- 600 a year, two per robot.
- Holds a 27 mm cable conduit inside a robot's hollow swinging arm, clear of its walls, with about 10 mm of room round the conduit.
- Fixed to a flat face with two M4 threads, 11 mm apart in line with the part.
- The conduit is tied on 133 to 142 mm from the first thread, measured past the second.
- The conduit tugs at the tie with about 20 N, in every direction and at every move. The holder should give a little, not kink the conduit, and must spring back.
- The tie must not slip off the free end.
- Indoors, with spatter and dust.

A stiff bracket would make the conduit bend sharply at the tie, so I make the holder a leaf spring: a flat strip, 16 mm wide and 2 mm thick, with no bends.

At 142 mm the free length from the second screw is 131 mm. With I = 16 × 2³ / 12 = 10.7 mm⁴, a 20 N tug moves the tie by about 7 mm. That leaves about 3 mm of the room in the arm, so the tie's head goes under the strip. Sideways, on its edge, the strip is 64 times as stiff and the same tug bends it by only 0.1 mm, so it gives only across its flat. Use one narrow tie, under which the conduit can turn sideways; two ties side by side would kink it. At the second screw hole only 11.5 mm of width is left, and the stress is 20 × 131 / 7.7 = 340 MPa. Soft sheet would stay bent. Spring steel returns, if it is bought as hardened and tempered strip of 1200 MPa or more; soft-annealed, it could stay bent too. The tug comes at every move, so fatigue counts as well. The M4 screw's head clamps the hole's rim, and the strip bends beside it at full width: 20 × 127 / 10.7 = 240 MPa to and fro, against about 400 MPa that such strip bears without end.

The strip ends in a head 24 mm wide, starting 150 mm from the first hole, which stops the tie from sliding off. Corners are rounded and edges tumbled, since the conduit rubs there. It is laser-cut from strip and painted.

The part in OpenSCAD (millimetres):

```openscad
// Tie strip.

$fn = 96;

CLEAR = 4.5;
STRIP_HOLES = [[0, 0], [11, 0]];
thickness = 2;
eps = 0.01;

module oblong(u0, u1, v0, v1, r) {
    offset(r = r) offset(delta = -r)
        translate([u0, v0]) square([u1 - u0, v1 - v0]);
}

module holes(d, points) {
    for (p = points)
        translate([p[0], p[1], -eps]) cylinder(d = d, h = thickness + 2 * eps);
}

difference() {
    linear_extrude(thickness) {
        oblong(-7, 154, -8, 8, 3);      // strip, its far end within the head
        oblong(150, 156, -12, 12, 2);   // head
    }
    holes(CLEAR, STRIP_HOLES);
}
```
